- Hinge pin of a robot finger joint. It turns with the farther link and drives a rotary sensor, without lost motion.
- Datum: the joint's middle plane; plus is the sensor's side.
- The farther link has two lugs, from 2.6 to 4.6 mm either side, with D-shaped holes 3.98 mm across and the flat 1.49 mm from the axis.
- The nearer link is a fork with 4.1 mm bores. Its cheeks run from -4.9 to -6.5 and from 4.9 to 6.8 mm, or to 9 where no sensor is fitted.
- The sensor's rotor, at 6.9 to 8.9 mm, takes a 4 mm shaft with a flat at 3.5.
- Free room: 6 mm wide out to -7.8, and 7.5 mm wide out to 11.7.
- It goes in from the minus side, must not work loose as the joint swings 90 degrees, and must come out again.
- Up to 90 N acts across it.
- Dry running, indoors; 260 a year.

The sensor settles the section: 4 mm with a flat 1.5 mm from the axis. The same flat keys the pin in the lugs, where it is pressed in by 0.02 mm.

Acetal runs dry in the fork's plain bores. It is turned from rod in one chucking, and the flat is milled afterwards.

A head 5.6 mm across and 0.9 thick stops it on the minus side. The flat runs through the head too, and shows how to turn the pin while pressing it in. The shaft ends at 9.2 mm with an M2 thread, 6 mm deep, for a screw and washer. These are drawn tight on the pin and turn with it, so the joint's motion cannot undo them, and a little end play remains.

The thread weakens one shear plane to about 8.5 mm². Half of 90 N gives 5.3 MPa there, which is low for acetal. Bending is the harder load. It is worst where no sensor is fitted: the middle of the long cheek lies 3.35 mm out from the middle of the lug, so 45 N gives at most 151 N mm. The threaded section has a modulus of about 4.9 mm³, so it bears up to 31 MPa, just under half of acetal's yield of about 65 MPa.

The model, in build123d:

```python
"""Pivot. Along z; its flat is toward +y, and runs through the head, which clocks it as it is pressed in."""

from build123d import *

FAR = 60
PIVOT_D = 4
PIVOT_FLAT = 1.5
PIVOT_HEAD = 5.6
PIVOT_HEAD_T = 0.9
PIVOT_START, PIVOT_END = -6.6, 9.2  # 0.4 of end play, or 0.3 where no sensor is fitted: the screw is drawn tight on the pivot and turns with it, so the joint cannot undo it
PIVOT_LEAD, PIVOT_THREAD, PIVOT_TAP, TAP_DRILL, TAP_RUN_OUT = 0.3, 2, 6, 1.6, 1.5  # M2
UP = (Align.CENTER, Align.CENTER, Align.MIN)
CUT = Mode.SUBTRACT


def facing(at, way):
    """A place whose z axis points the given way."""
    return Plane(at, z_dir=way).location


def block(x, y, z, mode=Mode.ADD):
    """A box between two limits on each axis; one number stands for that much to each side."""
    limits = [sorted(v) if isinstance(v, tuple) else (-v, v) for v in (x, y, z)]
    with Locations(tuple(low for low, _ in limits)):
        Box(*(high - low for low, high in limits), align=Align.MIN, mode=mode)


def rod(start, end, d, mode=Mode.ADD):
    way = Vector(end) - Vector(start)
    with Locations(facing(start, way)):
        Cylinder(d / 2, way.length, align=UP, mode=mode)


with BuildPart() as part:
    rod((0, 0, PIVOT_START - PIVOT_HEAD_T), (0, 0, PIVOT_START), PIVOT_HEAD)
    rod((0, 0, PIVOT_START), (0, 0, PIVOT_END), PIVOT_D)
    chamfer(part.faces().sort_by(Axis.Z)[-1].edges(), PIVOT_LEAD)
    block(FAR, (PIVOT_FLAT, FAR), FAR, CUT)
    rod((0, 0, PIVOT_END), (0, 0, PIVOT_END - PIVOT_TAP), PIVOT_THREAD, CUT)
    rod((0, 0, PIVOT_END), (0, 0, PIVOT_END - PIVOT_TAP - TAP_RUN_OUT), TAP_DRILL, CUT)

result = part.part
```
